A rail clamp's hydraulic cylinder needs a closed end that also forms its pivot. Distances run from the pivot pin's axis toward the rod.

- Pin 20 mm, in two bushes 24 mm outside and 20 long, set 14 mm apart. The arms beside it are 66 mm apart, with a 2 mm washer on each side.
- The tube, 60 mm outside and 50 inside, is welded on and starts at 16 mm.
- The piston must stop at 46 mm. Its nut, 24 mm across flats, and the rod end stand 24 mm out toward the pin.
- An oil port, 13.5 mm wide, enters the tube at 34 mm and must stay open.
- A hose clamp is held on the back by an M8 bolt that needs 11 mm of thread. Keep within 35 mm behind the axis.

Work takes 100 bar, which makes an end load of 19.6 kN. Check valves lock the oil in, and if it warms up, their relief opens at 150 bar, which makes 29.5 kN. Should the reducing valve ahead of them stick open, the cylinder must hold the carrier's full 210 bar: the worst end load is 41.2 kN. Sixty a year.

One turned piece of S355 serves as end cap, pivot and piston stop, so only one weld carries the end load. It matches the tube's 60 mm, which leaves 3 mm to each arm: the washer and 1 mm of float.

A 49.8 mm spigot centres the tube. A 3.5 mm bevel beside it takes the butt weld. Its section is about π × 56.5 × 3.5 = 620 mm², so the worst load of 41.2 kN makes 66 MPa.

Beyond the spigot a 40 mm nose reaches to 46 mm and stops the piston. The 5 mm ring of space around it keeps the port open. The nose is hollow, 30 mm wide and 25 deep, so the nut and rod end fit in with 1 mm to spare. That leaves 9 mm of steel before the pin's bore.

The back ends 27 mm behind the axis. Its M8 hole breaks into the pin's bore between the bushes, where it harms neither.

The model, in CadQuery:

```python
"""Cylinder base. Its nose stops the piston when the jaws are open; the bevel takes the barrel's butt weld."""

import cadquery as cq

LEAD_IN = 1
BARREL_D = 60
EYE_BUSH_D = 24
BASE_BACK, BASE_SHOULDER, BASE_FACE = -27, 16, 22
BASE_SPIGOT = 49.8
BASE_BEVEL = 3.5
STOP_D = 40
NUT_ROOM_D = 30
NUT_ROOM_L = 25
NUT_SEAT = 24
PISTON_L = 50
ROD_SHOULDER = NUT_SEAT + PISTON_L
BASE_STOP = BASE_FACE + ROD_SHOULDER - PISTON_L
CLAMP_BOLT = 8

base = (
    cq.Workplane("XY", origin=(0, 0, BASE_BACK))
    .circle(BARREL_D / 2)
    .extrude(BASE_SHOULDER - BASE_BACK)
    .faces("<Z").edges().chamfer(LEAD_IN)
    .faces(">Z").edges().chamfer(BASE_BEVEL)
    .faces(">Z").workplane()
    .circle(BASE_SPIGOT / 2)
    .extrude(BASE_FACE - BASE_SHOULDER)
    .faces(">Z").edges().chamfer(LEAD_IN)
    .faces(">Z").workplane()
    .circle(STOP_D / 2)
    .extrude(BASE_STOP - BASE_FACE)
    .faces(">Z").edges().chamfer(LEAD_IN)
    .faces(">Z").workplane()
    .hole(NUT_ROOM_D, NUT_ROOM_L)
)
eye = cq.Workplane("XZ").circle(EYE_BUSH_D / 2).extrude(BARREL_D, both=True)
base = base.cut(eye).faces("<Z").workplane(origin=(0, 0, BASE_BACK)).hole(CLAMP_BOLT, -BASE_BACK)

result = base
```
